Around a bath tank at -40 to +200 °C stand fibre boards that must stay dry; this outer layer keeps room damp out of them and adds insulation, 2,000 a year. With x from the centreline, y from the cabinet's front and z from the bench, in mm, it fills the height from a shelf at z 309.2 to the deck's underside at 518.8, and is lowered between steel flanges 244.3 apart, with steel at y 4.2 and 446.8. It holds a floor board 219 x 416 x 38, centred at y 225.5 with its top at z 365.8, and wall boards standing on it, the side ones flush with its edges; 9.53 mm tubes pass down at (±62, 364) and (-25, 366) through grommets with 10 mm bores and 18 mm lips on the shelf, and a cable at (67, 414) through a nut 24 across flats, which leaves above through an open duct in the deck with a 17 mm bore. The wall boards resist heat by 0.32 m²K/W and the outside air by 0.25, in a 20 °C room.

Damp that reached the fibre would freeze there on a cold bath, so the outer layer is one tub without joints in its walls. I mould it from rigid PIR foam, which is good for about 150 °C.

The walls are 8 mm thick. At 0.025 W/mK that is 0.32 m²K/W, so with the bath at 200 °C their hot face reaches 200 - 180 x 0.32/0.89 = 135 °C. This is an estimate, to be tested.

The top measures 242 x 439 mm and passes the steel flanges with 1.1 mm on each side. Walls taper 1° inside and out, to leave the mould. The pocket therefore narrows from 226 x 423 mm at the top to 219.4 x 416.4 mm at the bottom, where it centres the floor board. The foam floor is 18.6 mm thick and fills the height between shelf and board.

Three 19 mm holes clear the grommets' lips, and a 29 mm hole clears the nut's 27.7 mm corners.

Fitted dry, the tub would not keep the damp out: air would pass between rim and deck, between floor and shelf, through the 0.24 mm round the tubes in the grommets, and through the cable's open duct. The rim therefore ends at z 517.8, 1 mm below the deck, and takes a bead of silicone sealant for 200 °C. The same sealant goes into all four holes, round the grommets' lips and the nut, before the floor board is laid, and later round the tubes at the grommets and round the cable in its duct. Under the floor itself there is no room for a bead, which would lift the board against the tank.

Beside the cable, a PTFE tube with a 2 mm bore must stay open through the sealant. The drawing does not have this tube yet. In a tub shut all round, a bath at 200 °C would warm the air from 20 to about 168 °C, midway between tank and foam, and it would press on walls and seals with 441/293 - 1 = 0.5 bar. How much damp the tube breathes in over cold runs is still to be tested.

The part in build123d (millimetres):

```python
"""Insulation. Rigid PIR foam for 150 C shuts the damp out once its rim and openings are sealed; a lining of mineral fibre keeps the tank's 200 C from it"""

from build123d import *

SHEET = 1.21
DEPTH = 451
DECK_Z = 520
CAB_TOP = DECK_Z - SHEET
BEAD_T = 1  # silicone sealant between rim and deck
FOAM_TOP = CAB_TOP - BEAD_T
SHELF_Z = 308
TANK_DEEP = 153
TANK_FLOOR = DECK_Z - TANK_DEEP
FOAM_W = 242
FOAM_D = 439
FOAM_WALL = 8
LINER_T = 19
LINER_Z = TANK_FLOOR - SHEET
DRAIN_X = -25
DRAIN_Y = 366
DUCT_AT = (67, 414)
TAIL_X = 62
TAIL_Y = 364
CUT = Mode.SUBTRACT
FLOOR_TUBES = [(-TAIL_X, TAIL_Y), (TAIL_X, TAIL_Y), (DRAIN_X, DRAIN_Y)]


def holes(places, d, reach=5):
    with Locations(*places):
        Cylinder(d / 2, 2 * reach, mode=CUT)


def foam_block(wall=0, low=SHELF_Z + SHEET):
    """The foam tub's outside; with a wall, the room in it."""
    with BuildPart() as block:
        with BuildSketch(Pos(0, DEPTH / 2, FOAM_TOP)):
            RectangleRounded(FOAM_W - 2 * wall, FOAM_D - 2 * wall, 12 - wall)
        extrude(amount=low - FOAM_TOP, taper=1)
    return block.part


with BuildPart() as tub:
    add(foam_block())
    add(foam_block(FOAM_WALL, LINER_Z - 2 * LINER_T), mode=CUT)
    holes(FLOOR_TUBES, 19, LINER_Z)
    holes([DUCT_AT], 29, LINER_Z)

result = tub.part
```
